The end panels of an indoor vehicle are 1.5 mm painted steel, with arches cut out for the casters. Their bare lower edge is thin, sharp and easily bent by a shoe or a pallet. This part backs that edge over its whole length.

- Edge, seen from outside, from the panel's centre line and the floor: 149 mm high from ±185 mm inward, then down at ±105 mm through a 60 mm radius, and across the bottom at 38 mm with 4.5 mm outer corners.
- It must look like one piece with the panel and not show below the edge.
- Each caster turns about an upright axis, 90 mm behind the panel's outer face and 193 mm from the centre line. It sweeps a radius of 102 mm up to 125 mm from the floor, and 60 mm above that.
- A steel box ends 28 mm behind the outer face.
- Two a vehicle, 240 a year.

A flange folded from the panel itself can't follow a 60 mm arch without stretching, so the edge gets a separate strip. I use 1.5 mm DC01, the same thickness as the panel, so the two weld evenly and are coated together.

The strip is laser cut straight, rolled at the two arches and bent at the two feet. Its outer side follows the panel's edge exactly: 60 mm in the arches and 4.5 mm at the feet, where the inside radius is 3 mm. From outside only the panel's edge and the strip's turned-in face show.

It is 13.5 mm deep, which with the panel makes a 15 mm lip. Standing on edge behind the sheet, it turns a thin rim into an angle section that resists a kick. At the foot, its back corner is √(75² + 88²) = 116 mm from the caster's axis, 14 mm outside the swept circle, and 13 mm remains to the box. The arch curves toward the caster, but 125 mm up it is still √(75² + 76²) = 107 mm from the axis.

CAD program (CadQuery, mm):

```python
"""Panel lip."""

import cadquery as cq

SKIN = 1.5
BODY_Y = 262
HEM_Z = 38
CORNER_R = 77
PANEL_HALF = BODY_Y - CORNER_R
PANEL_FOOT, PANEL_ARCH_Z, PANEL_FOOT_R = 105, 149, 4.5
ARCH_R, LIP = 60, 15

# Ends of the bends, shared by both sides of the sheet
foot_x, foot_z = PANEL_FOOT - PANEL_FOOT_R, HEM_Z + PANEL_FOOT_R
arch_x, arch_z = PANEL_FOOT + ARCH_R, PANEL_ARCH_Z - ARCH_R

strip = (
    cq.Workplane("XZ", origin=(0, SKIN, 0))
    .moveTo(0, HEM_Z)
    .lineTo(foot_x, HEM_Z)
    .tangentArcPoint((PANEL_FOOT, foot_z), relative=False)
    .lineTo(PANEL_FOOT, arch_z)
    .tangentArcPoint((arch_x, PANEL_ARCH_Z), relative=False)
    .lineTo(PANEL_HALF, PANEL_ARCH_Z)
    .lineTo(PANEL_HALF, PANEL_ARCH_Z + SKIN)
    .lineTo(arch_x, PANEL_ARCH_Z + SKIN)
    .tangentArcPoint((PANEL_FOOT - SKIN, arch_z), relative=False)
    .lineTo(PANEL_FOOT - SKIN, foot_z)
    .tangentArcPoint((foot_x, HEM_Z + SKIN), relative=False)
    .lineTo(0, HEM_Z + SKIN)
    .close()
    .extrude(SKIN - LIP)
    .mirror("YZ", union=True)
)

result = strip
```
